The upper left side of a furnace cabinet needs a cover that keeps hands away from the vessel and its gas lines, yet comes off with a tool for service. It closes an area 1,348 mm long and 650 mm high between a fixed band above and another cover below, flush with the band's face, which stands 2 mm outside the posts; the posts, each 60 mm wide, lie behind its front and rear ends and have M6 threads 40 mm from those ends and 35 mm from the upper and lower edges. Nothing hangs on it, but people lean against it, the room is a dry workshop, and 20 are needed a year.

Flush with a face 2 mm outside the posts, the cover can be a 2 mm sheet that lies straight on them. DC01 bends cleanly, and laser and press brake need no tooling of their own at 20 a year.

Between the posts 1,228 mm of sheet is unsupported, and its long edges would bow when someone leans on them. So the upper and lower edges are folded inward by 20 mm. Each lip is 1,188 mm long and stops 20 mm short of the posts, so the ends stay flat and seat on the steel behind.

Four 6.6 mm holes match the posts' threads and leave some play to line up the seams. But a sheet exactly as long and as high as the area it closes would have no gap, and a coat of paint or a fold 0.5 mm out could make it jam there. So each of its four edges stands 1 mm in, which makes it 1,346 x 648 mm overall, while the holes stay in line with the threads, 39 mm from its ends and 34 mm from its upper and lower edges. The sheet weighs 1,346 x 648 x 2 x 7.85 / 10⁶ = 14 kg, which one person can lift away once the screws are out.

The model, in build123d:

```python
"""Upper side panel."""

from build123d import *

DEPTH = 1425
SHEET, BEND_R, RELIEF = 2, 2, 2
FASCIA = 75
SEAM_Z = 1120
BAND_Z = 1770
SIDE_LIP = 20
SEAM_GAP = 1                                    # at each edge, for paint and bending errors
SIDE_LENGTH = DEPTH - SHEET - FASCIA
MID_Y = FASCIA + SIDE_LENGTH / 2
UPPER_SCREW_Z = (1155, 1735)
RAIL = 80
CORNER_Y = (SIDE_LENGTH - RAIL) / 2             # side screws, from the middle
BEARER_LENGTH = SIDE_LENGTH - 2 * RAIL
RECESS_Y = (250, 1350)
RECESS_Z = (265, 1015)
CLEAR = {4: 4.5, 5: 5.5, 6: 6.6, 8: 9, 10: 11, 12: 13.5, 16: 17.5}
Y = Vector(0, 1, 0)
Z = Vector(0, 0, 1)
CUT = Mode.SUBTRACT
STANDING = (Align.CENTER, Align.CENTER, Align.MIN)


def block(x, y, z, mode=Mode.ADD):
    """A box; each size is (from, to), or a width about 0."""
    spans = [sorted(s) if isinstance(s, tuple) else (-s / 2, s / 2) for s in (x, y, z)]
    with Locations(tuple((a + b) / 2 for a, b in spans)):
        Box(*(b - a for a, b in spans), mode=mode)


def holes(d, places, along, depth):
    with Locations(*(Plane(origin=p, z_dir=along) for p in places)):
        Cylinder(d / 2, depth, align=STANDING, mode=CUT)


def outline(corners):
    """A closed polygon; a third number rounds that corner."""
    with BuildSketch(mode=Mode.PRIVATE) as sketch:
        Polygon(*(c[:2] for c in corners), align=None)
        for c in corners:
            if len(c) > 2:
                fillet(sketch.vertices().sort_by_distance((c[0], c[1], 0))[0], c[2])
    return sketch.sketch


def prism(sketch, plane, start, end, mode=Mode.ADD):
    """The sketch, laid on the plane and extruded between two heights over it."""
    extrude(plane.offset(start) * sketch, end - start, dir=plane.z_dir, mode=mode)


def folded(line, thick=SHEET, radius=BEND_R):
    """The section of bent sheet that lies to the left of a line of corners."""
    points = [Vector(*p) for p in line]
    ways = [(b - a).normalized() for a, b in zip(points, points[1:])]
    near, far = [], []
    for point, before, after in zip(points, ways[:1] + ways, ways + ways[-1:]):
        other = point + Z.cross(before + after) * (thick / (1 + before.dot(after)))
        turn = before.cross(after).Z
        radii = [(), ()] if abs(turn) < 1e-6 else [(radius + thick,), (radius,)][::1 if turn > 0 else -1]
        near.append((point.X, point.Y, *radii[0]))
        far.append((other.X, other.Y, *radii[1]))
    return outline(near + far[::-1])


def lip(middle, length, out, inward, depth, thick=SHEET, relief=RELIEF):
    """Folds part of a panel's edge inward, with a relief at each end; middle lies on the outer corner."""
    plane = Plane(origin=middle, x_dir=out, z_dir=out.cross(inward))
    back = thick + BEND_R + thick / 2
    prism(outline([(-back, 0), (0, 0), (0, thick), (-back, thick)]), plane, -length / 2 - relief, length / 2 + relief, CUT)
    prism(folded([(-back, 0), (0, 0), (0, depth)], thick), plane, -length / 2, length / 2)


def side_screws(heights, foot):
    return [(s * CORNER_Y, z - foot, 0) for s in (-1, 1) for z in heights]


foot = SEAM_Z
top = BAND_Z
screw_heights = UPPER_SCREW_Z
window = False

with BuildPart() as part:
    block(SIDE_LENGTH - 2 * SEAM_GAP, (SEAM_GAP, top - foot - SEAM_GAP), (0, SHEET))
    for y, out in ((SEAM_GAP, -Y), (top - foot - SEAM_GAP, Y)):
        lip((0, y, 0), BEARER_LENGTH, out, Z, SIDE_LIP)
    holes(CLEAR[6], side_screws(screw_heights, foot), Z, SHEET)
    if window:
        block(tuple(y - MID_Y for y in RECESS_Y), tuple(z - foot for z in RECESS_Z), (0, SHEET), CUT)

result = part.part
```
